- Closes the rear of a hip motor, holds the rotor's rear bearing and carries the motor's circuit board.
- Datum: the housing's end face and the motor's axis; rearward is positive. Angles run anticlockwise as seen from the front.
- Housing: outside 130, bore 118, three M3 threads on a 122.6 mm circle at 0°, 112.5° and 247.5°.
- Winding: its end reaches +0.5 mm, at radii from 45 to 56 mm. Five leads come out at 90°, radius 51.5: three for the phases and two thin ones from a thermistor.
- Bearing 30 × 37 × 4, from −0.5 to +3.5 mm. The rotor's air gap is 0.5 mm. Its web turns in front of the bearing, with its rear at −0.9 mm, and a Ø40 encoder ring turns behind, from +4.9 to +7.9 mm.
- Board: Ø90, front face at +8.5 mm, M3 fixings on an 82 mm circle at 0°, 30°, 150°, 180° and 270°.
- The board's transistors lie around (0, 33) and shed their heat forward through a soft 20 × 20 × 1.5 mm pad. The leads' solder joints stick out in a row at y = 33.
- Four a year.

Concentricity and heat decide this plate. It is turned from 7075, so that the bearing's seat and the 117.96 mm spigot in the housing's bore come from one chucking and keep the air gap even. A 1 mm lip behind the seat holds the bearing, which is bonded in.

The rim is 3.5 mm thick for countersunk M3 screws. Inside it the web is only 2 mm, and that recess leaves 1 mm over the winding. A curved slot, 6 mm wide, lets the leads out.

The blank starts 5 mm thicker at the back, which is then milled down around what must stay: five Ø7 posts for the board, two lands for the heat, and the bearing's lip, which stands 1 mm proud. The lands are 3.8 mm high, so the 1.5 mm pad is squeezed to 1.2 mm. They lie 6 mm apart, and the solder joints stand in that gap instead of piercing the pad against metal.

CAD program (CadQuery, mm):

```python
"""Roll rear plate. Z is the motor's axis and points forward; the housing's end face lies at z = -73.5."""

from math import cos, radians, sin
import cadquery as cq

LEAD = 0.4  # lead-in chamfer
SLIP = 0.04
BOND = 0.02  # room for retaining compound round a thin bearing
CLEAR = {3: 3.4, 4: 4.5, 5: 5.5, 6: 6.6}
B6706 = (30, 37, 4)  # bore, outside, width
OUTSIDE, REAR, STATOR, LEADS = 130, -77, 118, 52
LID, LID_WEB, LID_SPIGOT = 3.5, 2, 1.5  # the rear plate
POST_D, POST_HEIGHT, POST_PCD = 7, 5, 82
DRIVER_SCREWS, CAP_SCREWS = (30, 150, 270), (0, 180)
PHASE_Y = 33
GAP = 1.2
HEAT_LAND = (19, 6.5)
HEAT_LAND_PITCH = 12.5


def level(z, facing=1):
    """The plane at z; facing +Z, its coordinates are (x, y)."""
    return cq.Workplane(cq.Plane((0, 0, z), (1, 0, 0), (0, 0, facing)))


def flipped(spots):
    """The same spots on a side or level plane that faces the other way."""
    return [(u, -v) for u, v in spots]


def polar(radius, angle, about=(0, 0)):
    return about[0] + radius * cos(radians(angle)), about[1] + radius * sin(radians(angle))


def on_circle(pcd, angles, about=(0, 0)):
    return [polar(pcd / 2, angle, about) for angle in angles]


def rear_plate_profile():
    """(radius, z) round the half section."""
    z = REAR
    _, ring, width = B6706
    seat, spigot = (ring + BOND) / 2, (STATOR - SLIP) / 2
    return [
        (ring / 2 - 1, z),
        (seat, z),
        (seat, z + width - LEAD),
        (seat + LEAD, z + width),
        (ring / 2 + 3, z + width),
        (ring / 2 + 3, z + LID_WEB),
        (STATOR / 2 - 1.5, z + LID_WEB),
        (STATOR / 2 - 1.5, z + LID + LID_SPIGOT),
        (spigot - LEAD, z + LID + LID_SPIGOT),
        (spigot, z + LID + LID_SPIGOT - LEAD),
        (spigot, z + LID),
        (OUTSIDE / 2, z + LID),
        (OUTSIDE / 2, z),
        (ring / 2 + 1.25, z),
        (ring / 2 + 1.25, z - 1),
        (ring / 2 - 1, z - 1),
    ]


rib_pcd = min((OUTSIDE + STATOR) / 2, OUTSIDE - 7.4)
lid_screws = on_circle(rib_pcd, (0, 112.5, 247.5))
posts = on_circle(POST_PCD, DRIVER_SCREWS + CAP_SCREWS)

piece = cq.Workplane("XZ").polyline(rear_plate_profile()).close().revolve(360, (0, 0, 0), (0, 1, 0))
piece = piece.union(level(REAR).pushPoints(posts).circle(POST_D / 2).extrude(-POST_HEIGHT))
piece = piece.cut(level(REAR + LID_WEB).pushPoints(posts).circle(3 / 2).extrude(-(LID_WEB + POST_HEIGHT)))

# the leads' solder joints lie between the lands
lands = (
    level(REAR)
    .center(0, PHASE_Y)
    .rarray(1, HEAT_LAND_PITCH, 1, 2)
    .rect(*HEAT_LAND)
    .extrude(GAP - POST_HEIGHT)
    .edges("|Z")
    .fillet(1)
)
piece = piece.union(lands)

# way out for the motor's leads
leads = LEADS - 0.5
way_out = (
    level(REAR)
    .moveTo(*polar(leads + 3, 82))
    .threePointArc(polar(leads + 3, 90), polar(leads + 3, 98))
    .threePointArc(polar(3, 98 + 90, polar(leads, 98)), polar(leads - 3, 98))
    .threePointArc(polar(leads - 3, 90), polar(leads - 3, 82))
    .threePointArc(polar(3, 82 - 90, polar(leads, 82)), polar(leads + 3, 82))
    .close()
    .extrude(LID_WEB)
)
piece = piece.cut(way_out)

# for ISO 10642 screws
piece = (
    piece.copyWorkplane(level(REAR, -1))
    .pushPoints(flipped(lid_screws))
    .cskHole(CLEAR[3], 2.24 * 3, 90)
)

result = piece
```
